Design the large wheel of a chain drive that turns a robot's track sprocket. It has to slow the drive 5:3 from an 18-tooth pinion. The chain is ISO 606 081: 12.7 mm pitch, 7.75 mm rollers, 3.3 mm between the inner plates.

It is fixed to an aluminium hub. Take the hub's flange face as datum. The flange is 68 mm across, a 39.96 mm spigot stands out of it, and six M4 threads lie on a 60 mm circle. The chain's middle plane is 1.5 mm from the flange face, on the spigot's side.

Peak torque is 18 N m. The axle is carried on one side only, so it leans a little under load and the chain then enters slightly askew. The case leaves a radius of 70 mm. The chain is oiled by hand, and some grit gets in. Ten a year.

The ratio asks for 30 teeth, which puts the rollers on a radius of 60.75 mm. Peak torque then pulls the chain with 18 / 0.0608 = 296 N.

A flat 3 mm disc, screwed against the flange, lies exactly in the chain's plane and fits the 3.3 mm between the plates. That leaves only 0.15 mm a side, too little for a chain that comes in askew. So both faces slope away over the outer 4 mm, and the teeth are about 1.5 mm thick at their tips.

I choose 7075 for the teeth's sake and anodise it against wear. The teeth are milled, which needs no special cutter for ten wheels a year.

The 40 mm bore centres the wheel on the spigot, and six 4.5 mm holes take the screws. Six 16 mm windows at 44 mm radius lighten it. They clear the hub's flange by 2 mm and leave a closed ring under the teeth.

The model, in build123d:

```python
"""Chain wheel."""

from math import asin, atan2, cos, degrees, dist, pi, radians, sin
from build123d import *

def polar(r, angle, centre=(0, 0)):
    return centre[0] + r * cos(radians(angle)), centre[1] + r * sin(radians(angle))


def bearing_of(a, b):
    return degrees(atan2(b[1] - a[1], b[0] - a[0]))


def ring_of(r, count, first=0, centre=(0, 0)):
    return [polar(r, first + 360 * k / count, centre) for k in range(count)]


CLEAR = {2.5: 2.9, 3: 3.4, 4: 4.5, 5: 5.5, 6: 6.6, 8: 9, 10: 10.5}
WINDOWS = 6
CHAIN_PITCH = 12.7
LARGE_TEETH = 30
CHAIN_WHEEL_T = 3
CHAIN_RIM, TOOTH_RELIEF, TOOTH_RELIEF_L = 3.5, 0.8, 4.5  # the blank's rim over the pitch circle; tooth side relief to ISO 606
HUB_SPIGOT_D = 40
HUB_SCREWS = ring_of(30, 6, 30)
SPROCKET_D = 155
UP = (0, 0, 1)
HANG = (Align.CENTER, Align.CENTER, Align.MAX)


def belt(circles):
    """A band laid anticlockwise round circles (x, y, r), r negative where it curves outward: each circle with the heading in and the angle of wrap."""
    headings = [bearing_of(a, b) - degrees(asin(max(-1, min(1, (b[2] - a[2]) / dist(a[:2], b[:2]))))) for a, b in zip(circles, circles[1:] + circles[:1])]
    return [(c, headings[k - 1], (headings[k] - headings[k - 1]) % (360 if c[2] > 0 else -360)) for k, c in enumerate(circles)]


def on_circle(circle, heading):
    return polar(circle[2], heading - 90, circle)


def wrap(circles):
    """The sketch inside a band round circles."""
    wraps = belt(circles)
    with BuildSketch() as sketch:
        with BuildLine():
            for (c, heading, angle), (after, out, _) in zip(wraps, wraps[1:] + wraps[:1]):
                end, start = on_circle(c, out), on_circle(after, out)
                touching = dist(end, start) < 0.01
                ThreePointArc(on_circle(c, heading), on_circle(c, heading + angle / 2), start if touching else end)
                if not touching:
                    Line(end, start)
        make_face()
    return sketch.sketch


def bevelled(points):
    """An outline whose points may carry a chamfer as their third number."""
    result = []
    for before, point, after in zip(points[-1:] + points[:-1], points, points[1:] + points[:1]):
        result += [polar(point[2], bearing_of(point, other), point) for other in (before, after)] if len(point) > 2 else [point]
    return result


def half_section(points):
    """The sketch that a turned piece is revolved from: radius, height and perhaps a chamfer."""
    with BuildSketch(Plane.XZ) as sketch:
        Polygon(*bevelled(points), align=None)
    return sketch.sketch


def chain_radius(teeth):
    return CHAIN_PITCH / 2 / sin(pi / teeth)


def chain_teeth(teeth):
    """A chain wheel with a roller seat on +x."""
    seats, tips = ring_of(chain_radius(teeth), teeth), ring_of(chain_radius(teeth) + 1.6, teeth, 180 / teeth)
    return wrap([c for seat, tip in zip(seats, tips) for c in ((*seat, -4.1), (*tip, 1.5))])


def chain_rim(teeth, low):
    """The rim in a chain wheel's half section, relieved on both faces to lead the links on."""
    r, high = chain_radius(teeth) + CHAIN_RIM, low + CHAIN_WHEEL_T
    return [(r - TOOTH_RELIEF_L, low), (r, low + TOOTH_RELIEF), (r, high - TOOTH_RELIEF), (r - TOOTH_RELIEF_L, high)]


def facing(way, points, z=None):
    """Places on a face that looks that way."""
    return [Plane(p if z is None else (*p[:2], z), z_dir=way).location for p in points]


def drill(places, d, depth, lead=0):
    with Locations(*places):
        Cylinder(d / 2, depth, align=HANG, mode=Mode.SUBTRACT)
        if lead:
            Cone(d / 2, d / 2 + lead, lead, align=HANG, mode=Mode.SUBTRACT)


def layer(sketch, low, high, mode=Mode.ADD):
    extrude(Pos(0, 0, low) * sketch, high - low, dir=UP, mode=mode)


def cut_teeth(outline, low, high):
    with BuildSketch() as gaps:
        Circle(SPROCKET_D)
        add(outline, mode=Mode.SUBTRACT)
    layer(gaps.sketch, low, high, Mode.SUBTRACT)


CHAIN_WHEEL_SECTION = [(HUB_SPIGOT_D / 2, 0), *chain_rim(LARGE_TEETH, 0), (HUB_SPIGOT_D / 2, CHAIN_WHEEL_T)]

with BuildPart() as wheel:
    revolve(half_section(CHAIN_WHEEL_SECTION), Axis.Z)
    cut_teeth(chain_teeth(LARGE_TEETH), 0, CHAIN_WHEEL_T)
    with BuildSketch():
        with PolarLocations(44, WINDOWS):
            Circle(8)
    extrude(amount=CHAIN_WHEEL_T, mode=Mode.SUBTRACT)
    drill(facing(UP, HUB_SCREWS, CHAIN_WHEEL_T), CLEAR[4], CHAIN_WHEEL_T)

result = wheel.part
```
